Two side plates, 32 mm apart, form the frame of a robot's gripper. One drawing should serve for both; that makes 200 a year.

Positions are (forward, sideways) from the hand's centre line, starting where the palm's two prongs begin.
- Finger links swing on 6 mm steel pins that span both plates: at (35, ±31) and (21, ±53).
- The palm's prongs run 15 forward, from 23 to 36 each side, and take an M4 screw at (8, ±29.5).
- A spacer block in front, 16 wide, lies from 46 to 71, with M4 screws at (53, 0) and (64, 0).
- A bronze nut slides between the plates.

Each plate takes about 900 N at an outer pin and up to 1.1 kN at an inner one. The pins must not work loose or lean. The hand gets knocked, and works in dirt and rain.

The pins decide this part. They are pressed into both plates, which keeps them square and lets the links turn on them, so the holes are reamed to 5.98. At 1.1 kN over 6 x 6 mm the hole sees 31 MPa. 7075 holds a press fit under such knocks far better than a softer alloy.

I mill it from 6 mm plate. The outline is widest, 124, at the outer pins, where it keeps 9 mm from pin centre to edge, and narrows to 44 at the spacer block to leave the fingers room. Corners are rounded by 4 to 8.

Four M4 screws are countersunk, so no head stands out to catch. The shape is symmetrical about the centre line; turned over, the same piece is the other side.

The model, in FreeCAD:

```python
"""Cheek. Both cheeks are this piece, one of them turned over.

x runs forward from the wrist's axis, so the palm's prongs begin at x = 307. y runs sideways
from the hand's centre line, and z = 0 lies midway between the two plates.
"""

import math
import FreeCAD as App
import Part
from FreeCAD import Vector

SNUG = 0.02
PALM_FLOOR = 307
PALM_NOSE = (353, 378)
CHEEK = (16, 22)
DRIVE_LINK = ((342, 31), (440, 37))
GUIDE_LINK = ((328, 53), (417, 60))
LINK_PIN = 6
CLEARANCE = {3: 3.4, 4: 4.5, 5: 5.5, 6: 6.6, 8: 9, 10: 11}
HEAD_D = {"Sunk": {d: 2.24 * d for d in CLEARANCE}}


def grid(xs, ys):
    return [(x, y) for x in xs for y in ys]


def pair(half, middle=0):
    return middle - half, middle + half


# grip: from the head's seat to the tapped piece. seats: a place for each.
CHEEK_SCREWS = {
    "head": "Sunk",
    "d": 4,
    "grip": 6,
    "seats": [Vector(x, y, CHEEK[1]) for x, y in grid([315], pair(29.5)) + grid((360, 371), [0])],
}


def outline(z, *corners):
    """A polygon of (x, y, radius), with a round at each corner."""
    points = [Vector(x, y, z) for x, y, r in corners]
    arcs = []
    for k, p in enumerate(points):
        r = corners[k][2]
        u = (points[k - 1] - p).normalize()
        v = (points[(k + 1) % len(points)] - p).normalize()
        half_angle = u.getAngle(v) / 2
        reach = r / math.tan(half_angle)
        middle = (u + v).normalize() * (r / math.sin(half_angle) - r)
        arcs.append((p + u * reach, p + middle, p + v * reach))
    edges = []
    for k, arc in enumerate(arcs):
        edges.append(Part.LineSegment(arcs[k - 1][2], arc[0]).toShape())
        edges.append(Part.Arc(*arc).toShape())
    return Part.Face(Part.Wire(edges))


def clear(screws):
    """Clearance holes for a set of screws."""
    d, head = CLEARANCE[screws["d"]], HEAD_D[screws["head"]][screws["d"]]
    depth = (head - d) / 2
    down = Vector(0, 0, -1)
    holes = []
    for seat in screws["seats"]:
        holes.append(Part.makeCone(head / 2, d / 2, depth, seat, down))
        holes.append(Part.makeCylinder(d / 2, screws["grip"] - depth, seat + down * depth, down))
    return holes


(ax, ay), (bx, by) = DRIVE_LINK[0], GUIDE_LINK[0]
thickness = CHEEK[1] - CHEEK[0]

half = [(PALM_FLOOR, 38, 4), (bx - 8, by + 9, 8), (bx + 10, by + 9, 8), (PALM_NOSE[1] + 2, 22, 8)]
part = outline(CHEEK[0], *half, *[(x, -y, r) for x, y, r in half[::-1]]).extrude(Vector(0, 0, thickness))

for x, y in grid([ax], pair(ay)) + grid([bx], pair(by)):
    part = part.cut(Part.makeCylinder((LINK_PIN - SNUG) / 2, thickness, Vector(x, y, CHEEK[0])))

for hole in clear(CHEEK_SCREWS):
    part = part.cut(hole)

result = part.removeSplitter()
Part.show(result)
```
